- Carries an underwater vehicle's electronics inside a sealed tube, and leads their heat to the tube's wall.
- Tube: 184 mm bore, 512 mm free between the end caps. Datum: the aft cap's inner face, distances forward; heights from the tube's axis.
- Aft cap: two M5 threads, 74 mm to each side, 6 mm up. The tube slides off forward while everything stays on this cap.
- Eight motor drivers, glued on, 64 x 30 x 16 mm, about 15 W each, centred 84 mm from the datum.
- Computer: M4 screws at 221 and 331 mm, on the centreline.
- Control board: M3 pillars at 361 and 451 mm, 35 mm to each side.
- Converter's heat sink below, 4.7 kg with the converter: four M4 screws from above, at 176 and 476 mm, 46 mm to each side.
- Leads cross between upper and lower side.
- Thermal pads available: 2 mm, soft. 20 a year.

Heat decides the form. Eight drivers give 120 W, and the largest cold surface is the tube. A 5 mm plate of 5052-H32 takes four drivers on each face and carries their heat sideways. It is 179.6 mm wide and lies 8 mm below the axis, so the 2 mm pads on its edges are squeezed lightly against the bore.

The plate is 490 mm long, which leaves 22 mm before the front cap. Its aft end is cut to two 26 mm tabs, folded up, with 5.5 mm holes for the cap's screws. Between them it is cut back 25 mm for the leads, and beside them as far, so that their upper corners clear the bore by 2 mm.

With the tube off and the axis level, everything hangs on these tabs. Heat sink and converter weigh 4.7 kg, 326 mm ahead of the cap; with plate and electronics they make 19 N m. Two tabs of 18 x 5 mm would then bear 125 MPa, and 5052-H32 may yield at 160, so a knock would bend them. Each tab is therefore 26 mm wide, from 61 to 87 mm off the middle, and bears 87 MPa. The front still sinks by over 10 mm, and is lifted by hand as the tube goes back on.

Computer and board screw into tapped holes; the heat sink's screws pass 4.5 mm ones. A window of 42 x 100 mm just ahead of the drivers lets leads through. Laser and brake make the shape without tooling. The six threads are then tapped, and the tabs' two holes drilled after folding: their edges lie 3.25 mm from the bend, which would pull them oval.

The model, in build123d:

```python
"""Electronics tray. The origin is on the tube's axis, midway along it; x runs aft, and the aft cap's inner face is at x = 256. Two tabs screw to the aft cap; its edges lie in the bore on gap pads, which pass the drivers' heat to the sea."""

import math
from build123d import *

X, Y, Z = Vector(1, 0, 0), Vector(0, 1, 0), Vector(0, 0, 1)
SIDES = (-1, 1)  # port, starboard
CLEAR = {3: 3.4, 4: 4.5, 5: 5.5, 6: 6.6, 8: 9, 10: 11, 12: 13.5, 14: 15.5, 22: 22.5}  # ISO 273; 22 is the hole for a panel fitting
EAR = 10
HOUSING_LENGTH = 552
SPIGOT = 20
TRAY_LENGTH = 490
TRAY_Y = 89.8
TRAY_T = 5
TRAY_Z = -8
TRAY_SCREW_Y = 74
ROV_COMPUTER = (90, 60, 25)
ROV_BOARD_X, ROV_COMPUTER_X, CONVERTER_X, TRAY_WAY = -150, -20, -70, ((88, 130), (-50, 50))
SADDLE_POSTS = [(e * 150, s * 46) for e in SIDES for s in SIDES]
BOARD_HOLES = [(x, y) for x in (-45, 45) for y in (-35, 35)]


def aim(at, way, across=None):
    """A place whose z points that way."""
    return Location(Plane(origin=Vector(at), x_dir=across, z_dir=way))


def side_plane(y):
    """Sketch coordinates are x and z; its normal is -y."""
    return Plane.XZ.offset(-y)


def block(xs, ys, zs, mode=Mode.ADD):
    with Locations((min(xs), min(ys), min(zs))):
        Box(*(abs(b - a) for a, b in (xs, ys, zs)), align=Align.MIN, mode=mode)


def rod(at, way, d, length, mode=Mode.ADD):
    with Locations(aim(at, way)):
        Cylinder(d / 2, length, align=(Align.CENTER, Align.CENTER, Align.MIN), mode=mode)


def bore(at, way, d, length):
    rod(at, way, d, length, Mode.SUBTRACT)


def path(points, radii=None):
    """Lines through the points, with a radius at each corner; without radii, as fair as the corners allow."""
    points = [Vector(p) for p in points]
    radii = radii if isinstance(radii, list) else [radii] * len(points)
    edges, start = [], points[0]
    for a, b, c, radius in zip(points, points[1:], points[2:], radii):
        run = min((a - b).length, (c - b).length) / 2 - 10 if radius is None else radius * math.tan(math.radians((b - a).get_angle(c - b)) / 2)
        into, out = b + (a - b).normalized() * run, b + (c - b).normalized() * run
        edges += [Edge.make_line(start, into), Edge.make_tangent_arc(into, b - a, out)] if run else [Edge.make_line(start, b)]
        start = out
    return edges + [Edge.make_line(start, points[-1])]


def outline(plane, points, radii=0):
    """A closed polygon on the plane, with rounded corners."""
    points = [Vector(*p) for p in points]
    middle = (points[0] + points[-1]) / 2
    return plane * Face(Wire(path([middle, *points, middle], radii))).clean()


def window(plane, us, vs, radius):
    return outline(plane, [(us[0], vs[0]), (us[1], vs[0]), (us[1], vs[1]), (us[0], vs[1])], radius)


def beside(points, radii, gap):
    """The same line a gap to its left, and the radii that its corners then have."""
    points = [Vector(*p) for p in points]
    left = [Z.cross(b - a).normalized() for a, b in zip(points, points[1:])]
    corners = [p + (m + n) * (gap / (1 + m.dot(n))) for p, m, n in zip(points[1:], left, left[1:])]
    moved = [points[0] + left[0] * gap, *corners, points[-1] + left[-1] * gap]
    return [(p.X, p.Y) for p in moved], [r - gap * math.copysign(1, m.cross(n).Z) for r, m, n in zip(radii, left, left[1:])]


def strip(plane, points, thickness, radius):
    """The section of a bent sheet: the points are one face, the metal lies to their left, the radius is inside."""
    turns = [(Vector(*b) - Vector(*a)).cross(Vector(*c) - Vector(*b)).Z for a, b, c in zip(points, points[1:], points[2:])]
    radii = [radius + thickness * (turn > 0) for turn in turns]
    other, other_radii = beside(points, radii, thickness)
    return outline(plane, [*points, *other[::-1]], [0, *radii, 0, 0, *other_radii[::-1], 0])


def ears(size, at=(0, 0, 0)):
    return [Vector(at) + X * s * (size[0] / 2 + EAR) for s in SIDES]


TRAY_END = HOUSING_LENGTH / 2 - SPIGOT


def tray_board_holes():
    return [Vector(ROV_BOARD_X + x, y, TRAY_Z) for x, y in BOARD_HOLES]


with BuildPart() as tray:
    extrude(strip(side_plane(TRAY_Y), [(TRAY_END - TRAY_LENGTH, TRAY_Z - TRAY_T), (TRAY_END, TRAY_Z - TRAY_T), (TRAY_END, TRAY_Z + 30)], TRAY_T, 8), 2 * TRAY_Y, -Y)
    block((TRAY_END - 25, TRAY_END), (-TRAY_SCREW_Y + 13, TRAY_SCREW_Y - 13), (-30, 30), Mode.SUBTRACT)  # the tabs are 26 wide, to carry the heat sink while the tube is off
    for s in SIDES:
        block((TRAY_END - 25, TRAY_END), (s * (TRAY_SCREW_Y + 13), s * 100), (-30, 30), Mode.SUBTRACT)
        bore((TRAY_END, s * TRAY_SCREW_Y, TRAY_Z + 14), -X, CLEAR[5], TRAY_T)
    for at in tray_board_holes():
        bore(at, -Z, 3, TRAY_T)
    for at in ears(ROV_COMPUTER, (ROV_COMPUTER_X, 0, TRAY_Z)):
        bore(at, -Z, 4, TRAY_T)
    for x, y in SADDLE_POSTS:
        bore((CONVERTER_X + x, y, TRAY_Z), -Z, CLEAR[4], TRAY_T)
    extrude(window(Plane.XY.offset(TRAY_Z), *TRAY_WAY, 6), TRAY_T, -Z, mode=Mode.SUBTRACT)

result = tray.part
```
